At the tip of each drone arm a motor pod grips the arm's tube from below. This part closes the grip from above and holds an antenna mast by its lug. Four go into each aircraft, 60,000 a year.

Take the rotor's axis as x 0, outboard positive, and heights from the tube's axis. The carbon tube is 22 mm outside, 19.6 mm inside, and ends at x -7. In its top, at x -20, is a 4.1 mm hole that must fix the motor's angle about the tube. The pod's upper faces lie 0.4 mm below the axis, with M3 threads at x -26 and -13, y ±15. The mast stands on the motor's base, 29 mm below the tube's axis, where two keys on the pod hold its foot. The mast's wall begins at x 0.3; its lug sits at height 14 and takes one M3 screw at x -3.5. Cables leave the tube's end toward the rotor's axis.

The rotor lifts with up to 44 N at x 0 and twists the pod with 1.3 N m. Outdoors, with constant vibration.

To grip a tube the cap must not bottom out. Its lower face stays 0.4 mm above the tube's axis, so 0.8 mm remains to the pod and the four screws load the tube alone.

It is die-cast in A380 without slides: everything draws up or down. The half shell is 2.7 mm thick over the tube. Two cross pads carry the screws, whose heads seat 5 mm above the axis.

A cast peg, 4 mm across at its root, enters the tube's hole by the full 1.2 mm of its wall. The cap's angle is therefore set by shape and not by friction. The pod and motor follow it only if the 0.8 mm gap is the same on both sides: with one side closed, the motor leans by about 2.5°. So the four screws are tightened evenly, and both gaps gauged. Beyond x -7 the bore steps down to a radius of 8.6 mm; the tube's end stops there, and the cables still pass.

At x -3.5 a flat pad rises to 14 mm for the mast. The smaller bore below it leaves 5.4 mm of metal for the M3 thread, the only feature cut after casting.

The model, in build123d:

```python
"""Clamp cap."""

import math
from build123d import *

DRAFT = 1
CAST_DRAFT = 1.5
M3_CLEAR = 3.4
TUBE_D = 22
TUBE_BORE = 19.6
CLAMP_SCREWS = [(x, y) for x in (-26, -13) for y in (-15, 15)]
POD_START = -34
TUBE_END = -7
CLAMP_GAP = 0.4
CAP_TOP = 14
CAP_SEAT = 5
PEG_X = -20
PEG_D = 4
MAST_SCREW_X = -3.5


def cos(angle):
    return math.cos(math.radians(angle))


def tan(angle):
    return math.tan(math.radians(angle))


ADD = Mode.ADD
CUT = Mode.SUBTRACT
FLIP = Rot(180, 0, 0)


def rect(x0, x1, y0, y1, r=0):
    return [(x0, y0, r), (x1, y0, r), (x1, y1, r), (x0, y1, r)]


def centred(wide, high, r=0):
    return rect(-wide / 2, wide / 2, -high / 2, high / 2, r)


def bends(corners):
    """Each corner with its radius, and the directions in and out."""
    points = [Vector(*c[:2]) for c in corners]
    for k, c in enumerate(corners):
        yield points[k], (*c, 0)[2], (points[k] - points[k - 1]).normalized(), (points[(k + 1) % len(points)] - points[k]).normalized()


def inset(corners, by):
    sense = math.copysign(1, sum(math.atan2(u.cross(v).Z, u.dot(v)) for _, _, u, v in bends(corners)))
    moved = []
    for p, r, u, v in bends(corners):
        q = p + Vector(0, 0, sense).cross(u + v) * (by / (1 + u.dot(v)))
        moved.append((q.X, q.Y, r and max(r - by * math.copysign(1, sense * u.cross(v).Z), 0.3)))
    return moved


def outline(corners, on=Plane.XY):
    ends, edges = [], []
    for p, r, u, v in bends(corners):
        half = u.get_angle(v) / 2
        ends.append((p - u * r * tan(half), p + v * r * tan(half)))
        if r:
            edges.append(Edge.make_three_point_arc(ends[-1][0], p + (v - u).normalized() * r * (1 / cos(half) - 1), ends[-1][1]))
    edges += [Edge.make_line(ends[k - 1][1], ends[k][0]) for k in range(len(ends)) if (ends[k - 1][1] - ends[k][0]).length > 1e-6]
    return on.location * Face(Wire(edges))


def stack(levels, on=Plane.XY, mode=ADD):
    """A ruled loft through (outline, height)."""
    loft([outline(corners, on.offset(z)) for corners, z in levels], ruled=True, mode=mode)


def pad(corners, z0, z1, draft=DRAFT, on=Plane.XY, mode=ADD):
    """An extrusion from z0 to z1 that narrows by the draft."""
    if draft:
        stack([(corners, z0), (inset(corners, abs(z1 - z0) * tan(draft)), z1)], on, mode)
    else:
        extrude(outline(corners, on.offset(z0)), z1 - z0, dir=on.z_dir, mode=mode)


def pocket(corners, z0, z1, draft=DRAFT, on=Plane.XY):
    pad(corners, z0, z1, draft, on, CUT)


def posts(spots, d, z0, z1, draft=DRAFT, on=Plane.XY, mode=ADD):
    """Round bosses, d across at z0."""
    high, foot = abs(z1 - z0), (Align.CENTER, Align.CENTER, Align.MIN)
    with Locations(*[on.location * Pos(x, y, z0) * (FLIP if z1 < z0 else Location()) for x, y in spots]):
        if draft:
            Cone(d / 2, d / 2 - high * tan(draft), high, align=foot, mode=mode)
        else:
            Cylinder(d / 2, high, align=foot, mode=mode)


def holes(spots, d, z0, z1, draft=0, on=Plane.XY):
    posts(spots, d, z0, z1, draft, on, CUT)


def turned(profile, on=Plane.XY, mode=ADD, start=0, arc=360):
    """A profile of (radius, height) revolved about the plane's normal."""
    revolve(outline(profile, Plane(on.location * Rot(0, 0, start) * Plane.XZ.location)), Axis(on.origin, on.z_dir), arc, mode=mode)


def cap_bore(more=0):
    seat, passage = TUBE_D / 2 + more, 8.6 + more
    return [(0, POD_START - 3), (seat, POD_START - 3), (seat, TUBE_END + more), (passage, TUBE_END + more + 0.3), (passage, 1), (0, 1)]


def cap_casting():
    with BuildPart() as cap:
        turned([(0, POD_START - 2), (CAP_TOP - 0.3, POD_START - 1.2), (CAP_TOP - 0.3, -2), (0, -2)], Plane.YZ)
        pocket(centred(90, 40), CLAMP_GAP, -20, 0)
        pad(rect(TUBE_END - 1.5, 0, -13.9, 13.9, 1), CLAMP_GAP, 7, CAST_DRAFT)
        pad(rect(TUBE_END - 1.4, -0.1, -7, 7, 1), CLAMP_GAP, CAP_TOP, CAST_DRAFT)
        for x in sorted({x for x, _ in CLAMP_SCREWS}):
            pad(rect(x - 4.6, x + 4.6, -19.6, 19.6, 4.4), CLAMP_GAP, CAP_SEAT + 4, CAST_DRAFT)
        holes(CLAMP_SCREWS, 6, CAP_SEAT, CAP_TOP, -3)
        holes(CLAMP_SCREWS, M3_CLEAR, CAP_SEAT, 0, -3)
        turned(cap_bore(), Plane.YZ, CUT)
        posts([(PEG_X, 0)], PEG_D, TUBE_D / 2 + 0.5, TUBE_BORE / 2, 3)  # keys the pod's cant to the tube
    return cap.part


with BuildPart() as cap:
    add(cap_casting())
    holes([(MAST_SCREW_X, 0)], 3, 0, CAP_TOP)

result = cap.part
```
